- Foot of a tilting action-camera holder on a quadcopter's top plate. It must hold any angle from 0 to 35 degrees by friction.
- Datum: point on the plate under the tilt axis, x forward, z up. The axis lies crosswise at z = 8.
- The holder has a soft lug 6.8 mm wide. Its flat ends come to rest on a floor at z = 3, from x = -5 to 5, as the stops.
- The holder's underside turns 4.6 mm from the axis.
- An M2 x 16 screw with washers and a nut runs along the axis.
- Two M2 screws go down into the plate at (3, ±10.3).
- Holder and camera turn it with up to 31 N·mm.
- 5,000 a year, flown in summer sun.

The lug is soft, so this side has to be stiff: a fork whose cheeks the cross screw squeezes onto the lug. At 50 N, two faces with a friction of 0.3 at 2.5 mm hold 75 N·mm, over twice the 31 needed.

I print it in PETG, which takes more sun than PLA. It stands on its foot and needs no supports, and a part this small doesn't call for a mould.

The cheeks are 3.4 mm thick, which makes the fork 13.6 mm wide; with washers and nut that uses 15.8 mm of the 16 mm screw. Their tops are rounded at 4.2 mm about the axis, so the holder clears them by 0.4 mm. Toward the foot the cheeks spread, and a sloping shoulder backs them at the rear.

The foot is 3 mm thick, which makes the floor for the stops, and 27 mm wide to take the plate screws. A 7 mm clearance is cut round each screw so that its head sits flat.

CAD program (CadQuery, mm):

```python
"""Holder base. A fork on a foot. The cross screw draws its cheeks onto the holder's lug."""

import math
import cadquery as cq

M2_CLEAR = 2.2
PIVOT_H = 8
LUG_W = 6.8
FOOT_T, FOOT_BACK, FOOT_FRONT, FOOT_Y, EAR_X, EAR_Y = 3, -6.5, 7.5, 13.5, 3, 10.3
CHEEK_R, CHEEK_Y, CHEEK_SLOPE, SHOULDER_H, SHOULDER_L, SPOT_D = 4.2, 6.8, 25, 5.5, 7, 7

flank_x = CHEEK_R * math.cos(math.radians(CHEEK_SLOPE))
flank_z = CHEEK_R * math.sin(math.radians(CHEEK_SLOPE))

shoulder = (
    cq.Workplane("YZ")
    .workplane(offset=FOOT_BACK)
    .polyline([(-FOOT_Y, 0), (FOOT_Y, 0), (FOOT_Y, FOOT_T), (CHEEK_Y, SHOULDER_H), (-CHEEK_Y, SHOULDER_H), (-FOOT_Y, FOOT_T)])
    .close()
    .extrude(SHOULDER_L)
)
foot = (
    cq.Workplane("XY")
    .polyline([
        (FOOT_FRONT, CHEEK_Y), (EAR_X + 3, FOOT_Y), (FOOT_BACK, FOOT_Y),
        (FOOT_BACK, -FOOT_Y), (EAR_X + 3, -FOOT_Y), (FOOT_FRONT, -CHEEK_Y),
    ])
    .close()
    .extrude(FOOT_T)
    .edges("|Z and (>Y or <Y) and (not <X)").fillet(3)
    .edges("|Z and >X").fillet(2)
)
cheeks = (
    cq.Workplane("XZ")
    .polyline([(FOOT_BACK, FOOT_T), (-FOOT_BACK, FOOT_T), (flank_x, PIVOT_H + flank_z), (-flank_x, PIVOT_H + flank_z)])
    .close()
    .extrude(CHEEK_Y, both=True)
    .union(cq.Workplane("XZ").center(0, PIVOT_H).circle(CHEEK_R).extrude(CHEEK_Y, both=True))
)
lug_gap = cq.Workplane("XY", origin=(0, 0, FOOT_T)).box(3 * FOOT_FRONT, LUG_W, 2 * PIVOT_H, centered=(True, True, False))

base = (
    shoulder.union(foot)
    .union(cheeks)
    .cut(lug_gap)
    .copyWorkplane(cq.Workplane("XY", origin=(0, 0, FOOT_T + SHOULDER_H)))
    .pushPoints([(EAR_X, EAR_Y), (EAR_X, -EAR_Y)])
    .cboreHole(M2_CLEAR, SPOT_D, SHOULDER_H)
    .copyWorkplane(cq.Workplane("XZ", origin=(0, -CHEEK_Y, PIVOT_H)))
    .pushPoints([(0, 0)])
    .hole(M2_CLEAR)
)

result = base
```
